Three cameras give off 1.4 W inside a sealed plastic ball. Their aluminium carrier is the only good conductor there, and its heat has to reach the outside air. Datum: the ball's centre; x along the tilt axis toward the motor, distances forward to the lenses, z up.

- The carrier's upright web is 1.5 mm thick, from x 10.5 to 12, ends 19 mm forward, and is 25 mm high. It has clearance holes for M2 screws at 16 mm forward, z ±8; the screws come from the motor's side.
- The ball's flat front is 21 mm forward and 1.5 mm thick. It may be opened there, but the joint must be sealed again.
- Free width: x 3 to 18, between a lens and the ball's side.
- Nothing may reach more than 31 mm from the tilt axis.
- 150 a year; rain.

Heat should cross as few joints as possible, so one piece of 6061 touches the carrier inside and stands in the air outside. It is milled, with profile, step, grooves and threads in one set-up.

Inside, a tongue 4.5 mm thick lies flat on the web from 13 mm forward on, and takes both M2 screws in threads of its own. A step lets the full width of 11.5 mm begin just 0.3 mm ahead of the web's end, so the block passes the ball's front as a plain rectangle of 11.5 x 23 mm. That is easy to seal with a bead all round.

Outside, the face is an arc of radius 28 about the tilt axis, which stays within the ball's sweep. Four grooves, 1 mm wide and 3 mm deep, add about 550 mm² of surface. Their floor lies at radius 25, still 21.9 mm forward at the upper end, so no groove runs into the seal at 21 mm.

The part in CadQuery (millimetres):

```python
"""Ball heat sink."""

import math

import cadquery as cq

YOKE_X = 25
GM_L = 15
BALL_X = -2
CARRIER_T = 1.5
CARRIER_WEB_END = -18.5
CARRIER_X = YOKE_X - GM_L - BALL_X  # face of the tilt rotor
BALL_SINK_X, BALL_SINK_Z, BALL_SINK_R, BALL_SINK_ROOT, BALL_SINK_BACK = (6, 17.5), (-11, 12), 28, 25, -13
BALL_GROOVES, BALL_GROOVE_W, BALL_GROOVE_PITCH, BALL_SINK_SCREW = 4, 1, 2.4, (-16, 8)


def side(x):
    """Sketches in y, z; extrudes toward +x."""
    return cq.Workplane("YZ", origin=(x, 0, 0))


BALL_SINK_SCREWS = [(BALL_SINK_SCREW[0], s * BALL_SINK_SCREW[1]) for s in (1, -1)]


def ball_sink_outline(plane, back):
    z0, z1 = BALL_SINK_Z
    return (
        plane.moveTo(back, z0)
        .lineTo(-math.sqrt(BALL_SINK_R**2 - z0**2), z0)
        .threePointArc((-BALL_SINK_R, 0), (-math.sqrt(BALL_SINK_R**2 - z1**2), z1))
        .lineTo(back, z1)
        .close()
    )


BALL_GROOVE_XS = [sum(BALL_SINK_X) / 2 + (k - (BALL_GROOVES - 1) / 2) * BALL_GROOVE_PITCH for k in range(BALL_GROOVES)]
BALL_SINK_STEP = CARRIER_WEB_END - 0.8

x0, x1 = BALL_SINK_X
part = ball_sink_outline(side(x0), BALL_SINK_STEP).extrude(x1 - x0)
part = part.union(ball_sink_outline(side(x0), BALL_SINK_BACK).extrude(CARRIER_X - CARRIER_T - x0))
for x in BALL_GROOVE_XS:
    part = part.cut(side(x).circle(40).circle(BALL_SINK_ROOT).extrude(BALL_GROOVE_W / 2, both=True))
part = part.cut(side(x0).pushPoints(BALL_SINK_SCREWS).circle(1).extrude(CARRIER_X - CARRIER_T - x0))

result = part
```
